Closes the belt room on one side of a welding robot's forearm. Heights are from the forearm's machined rim; in the plane x runs forward and z up, mm.

- Forearm outline on its middle plane (draft makes it 1.9 smaller all round at the rim), as x/z/corner radius: 260/13/12, 464/9/220, 638/−25/60, 682/−58/50, 758/−58/57, 758/58/57, 656/58/90, 473/107/160, 327/110/40, 256/77/12.
- A gasket, 1.2 thick when squeezed, lies between.
- Ten M4 threads, 11 deep, lie on a line 8.5 inside the outline, at 10, 109, 196, 290, 369, 658, 736, 818, 909 and 1,038 along it, from the lower rear corner.
- Pulleys and belt reach up to 16.4.
- The whole cover, screws included, stays below 35, as the arm works inside frames.
- Spatter, grinding dust and knocks against workpieces; taken off to change the belt.
- 300 a year.

Knocks and spatter rule out a thin plastic shell, and a deep shape with curved sides is awkward to fold from sheet. A sand-cast A356 shell needs only a pattern and a core box, which suits 300 a year.

It is 22 mm high with a 4 mm roof. On its gasket the roof's inside is 19.2 mm above the rim, 2.8 mm over the pulleys, and the top is at 23.2 mm.

The edge stands 2 mm inside the outline given, so it lies flush with the drafted rim. Above a short skirt the sides slope in by about 9 mm: that gives draft, and lets the cover slide off an edge that it touches.

Ten bosses inside take the screws. Their heads sit in 8 mm counterbores, 5 mm above the cover's own joint face, which sinks them about 0.6 mm under the slope. With seats at 12 mm they would stand about 2.5 mm out of it on their outer side, where an edge that should slide off could catch on them. An M4 × 16 has 9.8 mm in its thread. Only the joint face and the holes are machined.

The model, in FreeCAD:

```python
"""Near cover. y runs outward from the forearm's middle plane; the rim is at y = 92, and the joint face is drawn on it, without the gasket."""

import math

import FreeCAD as App
import Part
from FreeCAD import Vector

CLEAR = {3: 3.4, 4: 4.5, 5: 5.5, 6: 6.6, 8: 9, 10: 11, 12: 13.5, 16: 18}
SINK = {4: 8, 6: 11, 8: 14.5, 10: 17}
STOCK = 3  # sets how far a facing cut reaches; the machining stock on this cover is COVER_STOCK
PRONG = [(260, 13, 12), (464, 9, 220), (638, -25, 60), (682, -58, 50), (758, -58, 57), (758, 58, 57), (656, 58, 90), (473, 107, 160), (327, 110, 40), (256, 77, 12)]
FORK_RIM = 92
COVER_HIGH = 22
COVER_WALL = 4
COVER_SKIRT = 5
COVER_CHAMFER = 9
COVER_SEAT = 5  # the seat is low enough to sink the screws' heads under the slope
COVER_SCREW_INSET = 8.5
COVER_INSET = 2
COVER_STOCK = 2
COVER_SPOTS = (10, 109, 196, 290, 369, 658, 736, 818, 909, 1038)  # along the line of the screws, from its lower rear corner
OUT = Vector(0, 1, 0)


def mitres(corners, inset):
    """An outline moved in by inset: for each corner its tip and radius, the ways in and out, and the angle between them."""
    pts = [Vector(c[0], c[1], 0) for c in corners]
    hand = math.copysign(1, sum(a.cross(b).z for a, b in zip(pts, pts[1:] + pts[:1])))
    for k, corner in enumerate(corners):
        a = (pts[k] - pts[k - 1]).normalize()
        b = (pts[(k + 1) % len(pts)] - pts[k]).normalize()
        turn = math.atan2(a.cross(b).z, a.dot(b))
        tip = pts[k] + Vector(-a.y - b.y, a.x + b.x, 0).normalize() * (hand * inset / math.cos(turn / 2))
        yield tip, max(corner[2] - inset * hand * math.copysign(1, turn), 1), a, b, turn


def bends(corners, inset):
    """An outline moved in by inset: for each corner, where its arc starts, passes and ends."""
    arcs = []
    for tip, r, a, b, turn in mitres(corners, inset):
        run = r * math.tan(abs(turn) / 2)
        left = Vector(-a.y - b.y, a.x + b.x, 0).normalize()
        arcs.append((tip - a * run, tip + left * math.copysign(r / math.cos(turn / 2) - r, turn), tip + b * run))
    return arcs


def rim(corners, level, inset):
    arcs = [[Vector(p.x, level, p.y) for p in arc] for arc in bends(corners, inset)]
    edges = []
    for arc, after in zip(arcs, arcs[1:] + arcs[:1]):
        edges.append(Part.Arc(*arc).toShape())
        edges.append(Part.LineSegment(arc[2], after[0]).toShape())
    return Part.Wire(edges)


def stepped(corners, steps):
    """An outline lofted through (level, inset) steps."""
    return Part.makeLoft([rim(corners, level, inset) for level, inset in steps], True, True)


def along(wire, length):
    """The point at a length along a wire, and the way the wire runs there."""
    for edge in wire.Edges:
        if length <= edge.Length:
            parameter = edge.getParameterByLength(length)
            return edge.valueAt(parameter), edge.tangentAt(parameter)
        length -= edge.Length
    raise ValueError("the wire is too short")


def boss(x, z, radius, root, end, turn, angle=2):
    """A round boss that narrows from its root to its end; turn sets where its seam lies."""
    wide = radius + (root - end) * math.tan(math.radians(angle))
    base = Vector(x, end, z)
    return Part.makeCone(radius, wide, root - end, base, OUT).rotated(base, OUT, turn)


def cover_level(height):
    return FORK_RIM + height


COVER_SCREWS = []
seams = []  # the bosses' seams are buried in the wall
for s in COVER_SPOTS:
    p, way = along(rim(PRONG, 0, COVER_SCREW_INSET), s)
    COVER_SCREWS.append((round(p.x, 1), round(p.z, 1)))
    seams.append(math.degrees(math.atan2(way.x, way.z)))


def cover_skin():
    skin = stepped(PRONG, [(cover_level(h), COVER_INSET + more) for h, more in ((-COVER_STOCK, -0.1), (COVER_SKIRT, 0.3), (COVER_HIGH, COVER_CHAMFER))])
    top = max(skin.Faces, key=lambda f: f.CenterOfMass.y)
    return skin.makeFillet(3, top.Edges)


def cover_room():
    wall = COVER_WALL
    room = stepped(PRONG, [(cover_level(h), COVER_INSET + more) for h, more in ((-COVER_STOCK, wall), (COVER_SKIRT - 1, wall + 0.4), (COVER_HIGH - wall, COVER_CHAMFER + 2.5))])
    for (x, z), turn in zip(COVER_SCREWS, seams):
        room = room.cut(boss(x, z, 6.5, cover_level(COVER_HIGH), cover_level(-4), turn, angle=3))
    return room


cover = cover_skin().cut(cover_room())

# joint face
reach = STOCK + 2
cover = cover.cut(Part.makeBox(765 - 248, reach, 116 + 64, Vector(248, FORK_RIM - reach, -64)))

# screw holes, with seats for the heads
for x, z in COVER_SCREWS:
    cover = cover.cut(Part.makeCylinder(SINK[4] / 2, COVER_HIGH - COVER_SEAT, Vector(x, cover_level(COVER_SEAT), z), OUT))
    cover = cover.cut(Part.makeCylinder(CLEAR[4] / 2, COVER_SEAT + 1, Vector(x, FORK_RIM, z), OUT))

result = cover
Part.show(result)
```
